Each mop pad of our floor robot plugs into a spindle that turns at 200 rpm and also slides: 10 mm up to clear carpets, 4 mm down into dips. Design that spindle.

Heights are from the floor, with the pad in its normal place. The spindle passes a lip seal from 22 to 25 and a bronze bush of 14 mm bore from 25 to 30. Both stay put while it slides. The pad brings a hexagonal stem up to 24, which tapers from 8 mm across flats at 11 to 7.73 mm at its top, with a 5 mm magnet on top that reaches 25. It must meet an 8 × 3 mm magnet in the spindle. A 3 × 26 mm steel cross pin at 37 drives the spindle, with 0.3 N m at peak. A coil spring 11.8 mm across presses down on the spindle's top at 44. Round it is a sleeve of 14.8 mm bore.

Water drips onto the pad's disc 31 mm from the spindle's axis, and splashes the spindle from below. Users pull the pads off by hand. 600,000 a year.

Acetal suits a wet sliding spindle: it takes up little water, so the fit in the bush stays. The journal is 13.8 mm, 0.2 mm under the bush.

The slide sets the length. With the pad raised 10 mm, the seal bears on what is normally 12 to 15 mm high, so the spindle starts at 11. With the pad sunk 4 mm, the bush reaches 34, still below the pin's hole.

From below, a hexagonal hole of 8.15 mm takes the stem, with 2.2 mm of wall at its corners. It narrows to 7.88 mm at the top, at the stem's own taper. The magnet presses in from above onto a ledge at 25. A 5.6 mm opening lets the pad's magnet touch it.

The pin's hole is 2.92 mm, a press fit. At 0.3 N m each wall takes about 27 N on 2.6 × 3 mm, or 3.5 MPa. The spring sits on the rim round the 8.6 mm upper bore.

The mould opens along the pin's hole, so the journal needs no draft. But this leaves two parting lines down the whole journal, and under the seal they would leak and wear its lip. So the journal is moulded at 14.1 mm and ground all round to 13.8 mm, before the pin goes in. That takes 0.15 mm off each side, and both lines with it.

The part in OpenSCAD (millimetres):

```openscad
// Mop socket.

$fn = 96;
eps = 0.01;

DRAFT = 0.6;
GRIP = 0.08;  // how much tighter a moulded seat is than what is pressed into it

SOCKET_D = 14;
SOCKET_Z = 11;
SOCKET_H = 44;
STEM_AF = 8;
STEM_TOP = 24;
MOP_SINK = 4;  // the pad follows the floor this far down, as its pile flattens and into dips
CAM_Z = 31.5;
LUG_D = 3;
LUG_Z = CAM_Z + MOP_SINK + LUG_D / 2;
KEEPER_D = 8;
KEEPER_Z = STEM_TOP + 1;  // the socket's magnet lies on a ledge, and the pad's reaches up to it

r = SOCKET_D / 2 - 0.1;

// The width of a drafted pocket at a depth below its mouth.
function narrowed(width, depth) = width - 2 * depth * tan(DRAFT);

// A hexagonal pocket, open at z0 and narrowing up to z1.
module hexagon_pocket(across, z0, z1) {
    translate([0, 0, z0 - eps])
        cylinder(h = z1 - z0 + eps,
                 d1 = narrowed(across, -eps) / cos(30),
                 d2 = narrowed(across, z1 - z0) / cos(30), $fn = 6);
}

// A round pocket, open at the top and narrowing down to the bottom.
module drafted_hole(d, top, bottom) {
    translate([0, 0, bottom])
        cylinder(h = top - bottom + eps,
                 d1 = narrowed(d, top - bottom),
                 d2 = narrowed(d, -eps));
}

module hole(d, top, bottom) {
    translate([0, 0, bottom])
        cylinder(h = top - bottom + eps, d = d);
}

difference() {
    // the journal is moulded 0.3 thicker and ground to this size
    rotate_extrude()
        polygon([[0, SOCKET_Z], [r - 0.5, SOCKET_Z], [r, SOCKET_Z + 0.5],
                 [r, SOCKET_H - 0.5], [r - 0.5, SOCKET_H], [0, SOCKET_H]]);

    hexagon_pocket(STEM_AF + 0.15, SOCKET_Z, STEM_TOP + 0.1);
    drafted_hole(8.6, SOCKET_H, KEEPER_Z + 3);
    hole(KEEPER_D - GRIP, KEEPER_Z + 3, KEEPER_Z);
    hole(5.6, KEEPER_Z, STEM_TOP);

    translate([0, 0, LUG_Z])
        rotate([0, 90, 0])
            cylinder(h = 2 * (r + 1), d = LUG_D - GRIP, center = true);
}
```
